When our van grounds on a kerb or ramp, this is the piece that should touch. It closes the underside of the front subframe.

Four upright steel plates, each 5 mm thick, end in one level plane 157 mm above the road. Measured fore and aft from the axle line, they stand at 60 to 65 mm and at 105 to 110 mm, both ahead and behind. Their lower edges are straight for 184 mm each side of the centre line. Two sloping webs close the sides of the bay between the inner plates, and come down about 155 mm from the centre line.

The piece should also tie the four plates together. Worst case: the front axle's whole 8.2 kN rests on a kerb's edge that runs across the van, midway between the inner plates. At least 140 mm must remain to the road. It meets water, salt and grit. 2,000 a year.

This is a sacrificial floor that also ties four plates, so I make it a flat S355 blank, laser-cut, welded to the plates' lower edges and dip-coated with them. At 5 mm thick it leaves 152 mm to the road.

It is 320 mm across the van, inside the straight part of the edges, and 240 mm along it. That leaves 10 mm outside the outermost plates for a fillet weld.

Plates and webs make a trough that would collect mud and salt, so two 60 mm holes empty it, 80 mm each side of the middle.

The kerb's edge bends the plate over the 120 mm bay. Across the holes 200 mm of width is left, a section modulus of 833 mm³. The 8.2 kN then gives about 150 MPa if the welds hold the edges rigidly and 295 MPa if they don't hold them at all. Both are below 355 MPa.

The part in build123d (millimetres):

```python
"""Skid plate. x across the van, y forward, z up; the origin is on the centre line under the front axle, on the plate's underside, 152 mm above the road."""

import math
from build123d import *

def sin(degrees):
    return math.sin(math.radians(degrees))


def tan(degrees):
    return math.tan(math.radians(degrees))


LUG_T = 5
FORK = 40
ARM_SPREAD = 85
ADD = Mode.ADD
CUT = Mode.SUBTRACT


def joined(runs):
    """A face inside a chain of points, three-point arcs and longer runs, which are splines."""
    edges = [Edge.make_three_point_arc(*run) if len(run) == 3 else Edge.make_spline(run) for run in runs if len(run) > 2]
    for run, following in zip(runs, runs[1:] + runs[:1]):
        if (following[0] - run[-1]).length > 1e-6:
            edges.append(Edge.make_line(run[-1], following[0]))
    face = Face(Wire(edges))
    return face if face.normal_at().Z > 0 else -face


def outline(*corners):
    """A polygon; a third number rounds that corner."""
    points, runs = [Vector(c[0], c[1]) for c in corners], []
    for k, (corner, p) in enumerate(zip(corners, points)):
        if len(corner) == 2 or not corner[2]:
            runs.append([p])
            continue
        back, on = (points[k - 1] - p).normalized(), (points[(k + 1) % len(points)] - p).normalized()
        half = back.get_angle(on) / 2
        leg = corner[2] / tan(half)
        runs.append([p + back * leg, p + (back + on).normalized() * corner[2] * (1 / sin(half) - 1), p + on * leg])
    return joined(runs)


def oblong(x0, x1, y0, y1, r=0):
    return outline((x0, y0, r), (x1, y0, r), (x1, y1, r), (x0, y1, r))


def pad(width, height, r=0, at=(0, 0)):
    return oblong(at[0] - width / 2, at[0] + width / 2, at[1] - height / 2, at[1] + height / 2, r)


def prism(sketch, start, end, mode=ADD, plane=Plane.XY, taper=0):
    """Extrudes a sketch between two heights over a plane; with taper it narrows toward the end."""
    face = plane.offset(start) * sketch
    way = plane.z_dir * (end - start)
    if taper:
        add(Solid.extrude_taper(face if face.normal_at().dot(way) > 0 else -face, way, taper), mode=mode)
    else:
        add(Solid.extrude(face, way), mode=mode)


def rounds(diameter, places, start, end, mode=ADD, plane=Plane.XY):
    """Round bosses at several places of a plane."""
    add([Solid.make_cylinder(diameter / 2, abs(end - start), Plane(plane.from_local_coords((*p, min(start, end))), plane.x_dir, plane.z_dir)) for p in places], mode=mode)


def holes(diameter, places, start, end, plane=Plane.XY):
    rounds(diameter, places, start, end, CUT, plane)


def cut_plate(sketch, thickness, *drillings):
    """A flat piece; each drilling is a diameter and its places."""
    with BuildPart() as piece:
        prism(sketch, 0, thickness)
        for diameter, places in drillings:
            holes(diameter, places, 0, thickness)
    return piece.part


result = cut_plate(pad(320, 2 * ARM_SPREAD + FORK + 30, 10), LUG_T, (60, [(-80, 0), (80, 0)]))
```
